This block stands on a robot's steering fork, supports the drive motor's post and works the steering's end stops. Measure from the steering axis and the top of the fork's crown.

- Crown: 4 mm steel, 56 mm wide, front edge 68 mm ahead of the axis.
- Post: wood, 51 mm wide, against the block's front face up to 38 mm high.
- Fixed head: round in front, 35 mm radius, with straight sides running back 35 mm either side of the axis, from 28 mm up.
- Switches: at 90° of steering either way, a side of the block must press a lever by 2 mm. The lever's free tip is 26 mm from the axis and 53 mm up. It spans 36 to 44 mm along the block's fore-and-aft direction.
- Hard stop: 3° later the same side must meet an 8 mm steel bar. The bar's near side is 31 mm from the axis, 38 mm up, and it ends 55 mm out.

A failed switch would let 24 Nm act on the stop. A small lead clip goes on the left side. Build one.

The levers and stops set the width. Sides 28 mm from the axis press each lever by 2 mm at 90° and stand 3 mm off the bar. At 55 mm out, another 3° closes 55 x sin 3° = 2.9 mm, so the block meets the bar where it should. That makes it 56 mm wide, the same as the crown.

Its rear face is 40 mm from the axis, which clears the head by 5 mm at 90° and its straight side by 3.5 mm at the hard stop, and still covers 4 mm of the lever. Its front face is flush with the crown's edge, so it is 28 mm long. A height of 66 mm reaches past the lever's tip.

A plain block of planed pine, sawn and drilled, does all this. Two screws come up through the crown, one comes through the post, and a small one holds the clip.

At 24 Nm the bar presses with about 500 N on 15 x 8 mm, or 4 MPa. Pine will dent at that, which I accept for a fault.

The part in CadQuery (millimetres):

```python
"""Fork riser. The origin is the middle of its underside, on the crown's top and 54 mm ahead of the steering axis; x points ahead, y to the left, z up."""

import cadquery as cq

DRIVE_PLATE_T = 5
CROWN_T = 4
CROWN_HALF = 28
CROWN_TOP = 186
POST = (30, 2 * CROWN_HALF - DRIVE_PLATE_T, 86)
RISER = (28, 2 * CROWN_HALF, 66)
LEAD_CLIP, CLIP_W, CLIP_T = (7, 4), 10, 1.2
PILOT = {2.2: 1.5, 2.5: 1.7, 2.9: 2, 3: 2, 3.5: 2.4, 4: 2.8, 4.2: 2.8}
SIDES = (-1, 1)

# Like screws: diameter, length
RISER_SCREWS = (4.2, 25)
POST_SCREWS = (4, 50)
clip_hole = lambda opening: -opening[0] / 2 - CLIP_T - CLIP_W / 2
CLIP_SCREWS = (2.9, 9.5)


def pilots(heads, screws):
    """Pilot holes for screws, from the places of their heads along the workplane's normal."""
    d, length = screws
    return heads.circle(PILOT[d] / 2).extrude(length + 0.5)


riser_heads = cq.Workplane("XY", origin=(0, 0, -CROWN_T)).pushPoints([(0, side * 10) for side in SIDES])
post_head = cq.Workplane("ZY", origin=(RISER[0] / 2 + POST[0], 15, 204 - CROWN_TOP))
clip_head = cq.Workplane("XZ", origin=(0, CROWN_HALF + 2 * CLIP_T, 8 - clip_hole(LEAD_CLIP)))

riser = (
    cq.Workplane("XY")
    .box(*RISER, centered=(True, True, False))
    .cut(pilots(riser_heads, RISER_SCREWS))
    .cut(pilots(post_head, POST_SCREWS))
    .cut(pilots(clip_head, CLIP_SCREWS))
)

result = riser
```
